Job: fix the first wrist joint of a robot to the top of its forearm tube, so that the joint comes off again without disturbing the tube's other end.

The joint's flat port is the datum, z = 0, with z pointing into the joint. It is Ø75 and has a Ø24 pilot bore, eight M4 threads on Ø41, 18 deep, the first at 22.5°, and a 4 mm dowel at 180° standing 6 mm out. The tube's end lies at z = -4. The tube is Ø68.8 outside and flares to Ø75 near this end, but is Ø72 over the last 11 mm, where a rubber band lies over the screws' heads and makes up the Ø75. Its bore is Ø62 for 24 mm, then Ø60. Eight radial M4 × 10 countersunk screws enter at z = -9.5, the first at 22.5°; a slot at 0° takes a 4 mm key pin at z = -10.5.

Cable lugs 8 mm wide pass through. The joint's peak torque of 80 N m arrives as bending, and 46 N m as twist from the held load, or 140 N m for an instant if the tool jams. The edge between tube and joint is seen, and gets wet. 200 a year.

The joint has to be screwed from inside the coupling before the tube goes on, so the shape is a cup, open downward. I turn it from 6061 bar.

A nose Ø23.96 and 3 mm long centres it in the port. The floor is 8 mm thick, so M4 × 16 screws reach 8 mm into the joint. At 5 kN each they hold 8 × 5000 × 0.15 × 0.0205 = 123 N m by friction, against 46 from the held load; in a jam the dowel backs them up. The dowel's hole is 0.1 mm over size, as the nose does the centring.

The bore is Ø50. The M4 heads stand within 1 mm of its wall, so it couldn't be much smaller. Outside, a Ø61.96 spigot, 22 mm long, fills the tube's end, with 6 mm of wall for the radial threads and a reamed hole for the key pin. Only the 4 mm rim shows. It is Ø75 like both neighbours, and painted. A thin bead of liquid gasket on each face of the rim, near the edge above and within the tube's Ø72 below, and more in the slot round the key pin keep the water out. The radial threads run through to the bore, so thread lock on their screws closes them.

CAD program (CadQuery, mm):

```python
"""Forearm coupling."""

import cadquery as cq

PLAY = 0.04
WIDE_PLAY = 0.1
LEAD_IN, EDGE = 0.5, 0.3
CLEAR = {2: 2.4, 2.5: 2.9, 3: 3.4, 4: 4.5, 5: 5.5, 6: 6.6, 8: 9, 10: 11}  # ISO 273

WRIST = dict(link_circle=41, link_screws=8, dowel=(4, 12), pilot=24)
FORE_KEY = (4, 8, 3, 6.5)
FORE_BORE = 60
FORE_END = 75
FORE_BAND = 11
COUPLING_RIM, COUPLING_SPIGOT, COUPLING_BORE, COUPLING_FLOOR, COUPLING_HOLE = 4, 22, 50, 8, 18
FORE_SCREWS, FORE_SCREW, COUPLING_SCREW = 8, (4, 10), (4, 16)
PILOT_HEIGHT = 3
SIDE_DEPTH = 6.5  # right through the spigot's wall


def plug(d, z, height):
    """A cylinder on the axis that starts at z; a negative height runs toward -z."""
    return cq.Workplane("XY", origin=(0, 0, z)).circle(d / 2).extrude(height)


def side_hole(d, z, angle=0):
    """A hole through the spigot's wall, square to the axis."""
    return (
        cq.Workplane("YZ", origin=((FORE_BORE + 2) / 2 - SIDE_DEPTH, 0, z))
        .circle(d / 2)
        .extrude(SIDE_DEPTH + 0.2)
        .rotate((0, 0, 0), (0, 0, 1), angle)
    )


def make_forearm_coupling():
    """z = 0 is the face that bears on the wrist housing."""
    end = -COUPLING_RIM - COUPLING_SPIGOT

    # rim, pilot and spigot
    coupling = (
        plug(FORE_END, 0, -COUPLING_RIM)
        .edges("%CIRCLE")
        .chamfer(EDGE)
        .union(plug(WRIST["pilot"] - PLAY, 0, PILOT_HEIGHT))
        .union(plug(FORE_BORE + 2 - PLAY, -COUPLING_RIM, -COUPLING_SPIGOT))
    )

    # bore and central hole
    coupling = (
        coupling
        .cut(plug(COUPLING_BORE, -COUPLING_FLOOR, end + COUPLING_FLOOR))
        .cut(plug(COUPLING_HOLE, PILOT_HEIGHT + 1, end - PILOT_HEIGHT - 2))
        .faces("<Z or >Z")
        .edges()
        .chamfer(LEAD_IN)
    )
    coupling = (
        coupling
        .edges(cq.selectors.RadiusNthSelector(0))
        .edges("<Z")
        .chamfer(1)
    )

    # screws to the wrist
    screws = (
        cq.Workplane("XY")
        .polarArray(WRIST["link_circle"] / 2, 180 / WRIST["link_screws"], 360, WRIST["link_screws"])
        .circle(CLEAR[COUPLING_SCREW[0]] / 2)
        .extrude(-COUPLING_FLOOR)
    )
    # Beside a pilot a dowel is tight in one piece only: the other's hole has play for both holes' positions.
    dowel = (
        cq.Workplane("XY")
        .center(-WRIST["link_circle"] / 2, 0)
        .circle((WRIST["dowel"][0] + WIDE_PLAY) / 2)
        .extrude(-COUPLING_FLOOR)
    )
    coupling = coupling.cut(screws).cut(dowel)

    # threads for the forearm's screws, and the key pin's hole
    for k in range(FORE_SCREWS):
        angle = (k + 0.5) * 360 / FORE_SCREWS
        coupling = coupling.cut(side_hole(FORE_SCREW[0], -COUPLING_RIM - FORE_BAND / 2, angle))
    return coupling.cut(side_hole(FORE_KEY[0], -COUPLING_RIM - FORE_KEY[3]))


result = make_forearm_coupling()
```
